Behind a show figure's hips sits a thin plastic shell of under 0.5 kg. The part wanted here holds its left half off the pelvis plate.

Datum: the middle of the hip axis; x to the figure's left, y to the rear, z up.

The pelvis plate ends in a flat edge at y = 40, from z = 62 to 76. It has M5 threads at x = 92 and 136, z = 69, and the screws are 20 mm long.

The shell's inside must rest at two points: x = 120, z = 45, about 113 mm behind the axis, and x = 120, z = 110, about 116 mm behind it. There the surface faces about 20 degrees outward, and at the lower point also about 12 degrees down. A 3.5 x 13 mm tapping screw comes through the shell at each point, square to its surface.

Loads are the shell's weight, shaking, and a knock in transport. We build three figures a year.

Two support points in space, each at its own angle, would take several set-ups to machine. Printed in PA12 they cost nothing extra, and nylon bends under a knock instead of cracking.

A foot of 60 x 14 x 10 mm lies against the plate's edge and covers its full thickness. From it two 9 mm struts spread up and down to the shell. Each ends in a post 12 mm thick, square to the surface, with a 2.8 mm pilot hole 12 mm deep for the tapping screw. The post narrows to a 6 mm face, so it touches the curved shell only close to the screw.

The struts start near x = 113, between the two M5 screws, so a straight key reaches both screw heads from behind. The 10 mm foot leaves 10 mm of each screw in the metal.

CAD program (CadQuery, mm):

```python
"""Left seat stay."""

import math
import cadquery as cq

CLEAR = {2: 2.4, 2.5: 2.9, 3: 3.4, 4: 4.5, 5: 5.5, 6: 6.6, 8: 9, 10: 11}  # ISO 273 medium
PELVIS_Z = 62
PELVIS_T = 14
SEAT_ROWS = [(-40, 170, 100, 2.4), (25, 198, 124, 2.6), (70, 208, 130, 2.7), (110, 204, 130, 2.7), (135, 200, 128, 2.7), (165, 184, 120, 2.7)]
SEAT_MOUNTS = [(120, 45), (120, 110)]
PELVIS_STAY_X = 92
PELVIS_EDGE = 40


def running(steps):
    """Running totals, from 0."""
    totals = [0]
    for step in steps:
        totals.append(totals[-1] + step)
    return totals


def even(rows, count=24):
    """Rows at even steps, on curves that pass through the given ones and never overshoot."""
    steps = [math.hypot(b[0] - a[0], max(abs(v - u) for u, v in zip(a[1:], b[1:]))) for a, b in zip(rows, rows[1:])]
    rates = [[(v - u) / h for u, v in zip(a, b)] for a, b, h in zip(rows, rows[1:], steps)]
    slopes = [rates[0], *([2 * p * q / (p + q) if p * q > 0 else 0 for p, q in zip(a, b)] for a, b in zip(rates, rates[1:])), rates[-1]]
    starts, out = running(steps), []
    for i in range(count):
        s = i * starts[-1] / (count - 1)
        k = min(sum(start <= s for start in starts), len(steps)) - 1
        t, h = (s - starts[k]) / steps[k], steps[k]
        out.append([(1 + 2 * t) * (1 - t) ** 2 * a + t * (1 - t) ** 2 * h * p + t * t * (3 - 2 * t) * b + t * t * (t - 1) * h * q
                    for a, b, p, q in zip(rows[k], rows[k + 1], slopes[k], slopes[k + 1])])
    return out


def arch(half, height, fullness, lean=0.0, count=20):
    """Points (across, up) at even steps over a half oval whose sides lean in."""
    fine = []
    for k in range(401):
        c, rise = math.cos(k * math.pi / 400), math.sin(k * math.pi / 400) ** (2 / fullness) if 0 < k < 400 else 0
        fine.append(complex((half - lean * height * rise) * math.copysign(abs(c) ** (2 / fullness), c), height * rise))
    run = running(abs(b - a) for a, b in zip(fine, fine[1:]))
    spots = [(sum(r <= s for r in run) - 1, s) for s in (run[-1] * k / count for k in range(1, count))]
    points = [fine[0], *(fine[i] + (fine[i + 1] - fine[i]) * (s - run[i]) / (run[i + 1] - run[i]) for i, s in spots), fine[-1]]
    return [(p.real, p.imag) for p in points]


def bow(points):
    """A spline, closed by its chord."""
    points = [cq.Vector(*p) for p in points]
    ends = [points[1] - points[0], points[-1] - points[-2]]
    spline = cq.Edge.makeSpline(points, tangents=ends, parameters=list(range(len(points))), scale=False)
    return cq.Wire.assembleEdges([spline, cq.Edge.makeLine(points[-1], points[0])])


def mounts():
    """Where the screws of a formed shell meet its inside."""
    pattern = cq.Solid.makeLoft([bow([(x, y, z) for x, y in arch(half, depth, fullness, 0.07, 28)])
                                 for z, half, depth, fullness in even(SEAT_ROWS, 22)])
    skin = max(pattern.Faces(), key=lambda f: f.Area())
    places = []
    for x, z in SEAT_MOUNTS:
        ray = cq.Edge.makeLine(cq.Vector(x, 1, z), cq.Vector(x, 300, z))
        at = cq.Vector(x, max(v.Y for v in ray.intersect(pattern).Vertices()), z)
        normal = skin.normalAt(at)
        places.append(cq.Plane(origin=at, normal=normal if normal.y > 0 else normal * -1))
    return places


def turned(*profile):
    """A solid of revolution about z from corners (radius, z)."""
    return cq.Workplane("XZ").polyline(profile).close().revolve(360, (0, 0), (0, 1)).val()


def strut(a, b, d=10):
    return cq.Workplane(cq.Plane(origin=a, normal=b - a)).circle(d / 2).extrude((b - a).Length)


def make_left_seat_stay():
    x0, x1 = 84, 144
    z = PELVIS_Z + PELVIS_T / 2
    middle = (x0 + x1) / 2
    stay = (
        cq.Workplane("XY")
        .box(x1 - x0, 10, 14)
        .edges("|Y").fillet(3)
        .translate((middle, PELVIS_EDGE + 5, z))
    )
    screws = (
        cq.Workplane("XZ", origin=(0, PELVIS_EDGE + 10, 0))
        .pushPoints([(PELVIS_STAY_X, z), (PELVIS_STAY_X + 44, z)])
        .circle(CLEAR[5] / 2)
        .extrude(10)
    )
    stay = stay.cut(screws)

    # Screw posts under a shell, each on a strut from its root.
    places = mounts()
    length, d = 20, 9
    r = d / 2 + 1.5
    post = turned((0, -0.08), (3, -0.08), (r, 3 - r), (r, -length), (0, -length))
    for place in places:
        root = cq.Vector(place.origin.x * 0.94, PELVIS_EDGE + 6, z + (2 if place.origin.z > z else -2))
        stay = stay.union(strut(root, place.origin + place.zDir * (r - length), d))
        stay = stay.union(cq.Workplane(obj=post.moved(cq.Location(place))))

    pilot = turned((0, 0.5), (1.4, 0.5), (1.4, -12), (0, -12 - 0.3 * 2.8))
    for place in places:
        stay = stay.cut(cq.Workplane(obj=pilot.moved(cq.Location(place))))
    return stay


result = make_left_seat_stay()
```
